Wires and a thin air hose, 6 mm together, pass along the last axis of a robot's wrist to a slip ring, whose inner shaft must not turn with the tool. Measured from the wrist's bending axis, the wrist body offers an 18 mm bore from 40 to 50 mm, and the slip ring's socket, 20.3 mm across with a flat 8.6 mm off the axis, reaches from 168 to 178.5 mm. In between, a tube of 22 mm bore turns with the tool and must never be touched; 400 are needed a year.

What stands still here is a slim tube fixed at one end. Its outside is 20 mm, which leaves 1 mm all round inside the turning tube, and its bore is 14 mm, so the lines lie loose. The lines bend with the wrist over a funnel in front of the bore's mouth at 40 mm. The funnel's hole is 15 mm, so a sharp edge on the tube would stand 0.5 mm proud of it and could chafe them as they shift. I therefore round both mouths by 0.5 mm, which brings this one flush with the funnel's hole, and polish them.

I turn it from drawn C45 tube. The first 10 mm are an 18 mm seat with 0.04 mm of press, and the step up to 20 mm is the shoulder that sets its depth. The free part is 128 mm long. A side force of 10 N at its end bends it by 10 × 128³ / (3 × 210,000 × 5,970) = 0.006 mm, so the gap is safe.

A flat is milled on the last 12 mm, 8.5 mm off the axis. It keeps the slip ring's shaft from turning and leaves 1.5 mm of wall, enough for a bearing's friction.

The part in build123d (millimetres):

```python
"""Slip ring stem."""

import math
from collections import namedtuple
from itertools import groupby
from build123d import *

FLANGE_L = 165
LEAD_IN = 0.8
PRESS = 0.04
AXES = {"X": Vector(1, 0, 0), "Y": Vector(0, 1, 0), "Z": Vector(0, 0, 1)}
WAYS = {sign + name: axis * (1 if sign == "+" else -1) for name, axis in AXES.items() for sign in "+-"}
ADD = Mode.ADD
CUT = Mode.SUBTRACT
Milled = namedtuple("Milled", "name way floor top outline mouth", defaults=(None,))


def point(axis, level, u, v):
    """The point (u, v) of the plane square to an axis: (y, z), (x, z) or (x, y)."""
    return Vector(*{"X": (level, u, v), "Y": (u, level, v), "Z": (u, v, level)}[axis[-1]])


def oblong(u0, u1, v0, v1, radius=0):
    return [(u0, v0, radius), (u1, v0, radius), (u1, v1, radius), (u0, v1, radius)]


STEM_XS, STEM_BORE, STEM_SEAT, STEM_D, STEM_FLAT = (40, 50, FLANGE_L + 13), 14, 18, 20, (8.5, 12)
STEM_MOUTH = 0.5  # rounds both mouths of the bore, which are polished, so that they don't chafe the lines
STEM_PROFILE = [(STEM_BORE / 2, STEM_XS[0], STEM_MOUTH), (STEM_SEAT / 2 - 0.5, STEM_XS[0]), ((STEM_SEAT + PRESS) / 2, STEM_XS[0] + 0.5), ((STEM_SEAT + PRESS) / 2, STEM_XS[1]),
                (STEM_D / 2, STEM_XS[1]), (STEM_D / 2, STEM_XS[2] - 0.5), (STEM_D / 2 - 0.5, STEM_XS[2]), (STEM_BORE / 2, STEM_XS[2], STEM_MOUTH)]
STEM_CUTS = [Milled("flat", "+X", STEM_FLAT[0], STEM_D, oblong(-STEM_D, STEM_D, STEM_XS[2] - STEM_FLAT[1], STEM_XS[2] + 12, 10))]


def square_to(axis, level):
    return {"X": Plane.YZ.offset(level), "Y": Plane.XZ.offset(-level), "Z": Plane.XY.offset(level)}[axis[-1]]


def figure(outline):
    """A sketch from a circle (u, v, d) or from corners (u, v), each with its radius if it is rounded."""
    if not isinstance(outline, (tuple, list)):
        return outline
    if isinstance(outline, tuple):
        return Face(Wire.make_circle(outline[2] / 2, Plane((*outline[:2], 0))))
    corners = [p[:2] for p in outline]
    area = sum(a[0] * b[1] - a[1] * b[0] for a, b in zip(corners, corners[1:] + corners[:1]))
    face = Face(Wire.make_polygon(corners[::1 if area > 0 else -1]))
    for u, v, radius in (p for p in outline if len(p) > 2 and p[2]):
        face = face.fillet_2d(radius, [min(face.vertices(), key=lambda c: math.dist((c.X, c.Y), (u, v)))])
    return face


def turned(profile, axis="Z", mode=ADD):
    """Revolves a profile of (radius, place along the axis)."""
    plane = {"Z": Plane.XZ, "X": Plane.YX, "Y": Plane.XY}[axis]
    revolve(plane * figure(profile), Axis((0, 0, 0), AXES[axis]), mode=mode)


def mill(cuts):
    for _, alike in groupby(cuts, lambda cut: cut.name):
        add([Solid.extrude(square_to(c.way, c.floor) * figure(c.outline), AXES[c.way[1]] * (c.top - c.floor)) for c in alike], mode=CUT)
    for cut in (c for c in cuts if c.mouth is not None):
        u, v, d = cut.outline
        with Locations(Plane(point(cut.way, cut.mouth, u, v), z_dir=WAYS[cut.way])):
            Cone(d / 2 - LEAD_IN, d / 2 + LEAD_IN, 2 * LEAD_IN, align=(Align.CENTER, Align.CENTER, Align.MAX), mode=CUT)


with BuildPart() as stem:
    turned(STEM_PROFILE)
    mill(STEM_CUTS)

result = stem.part
```
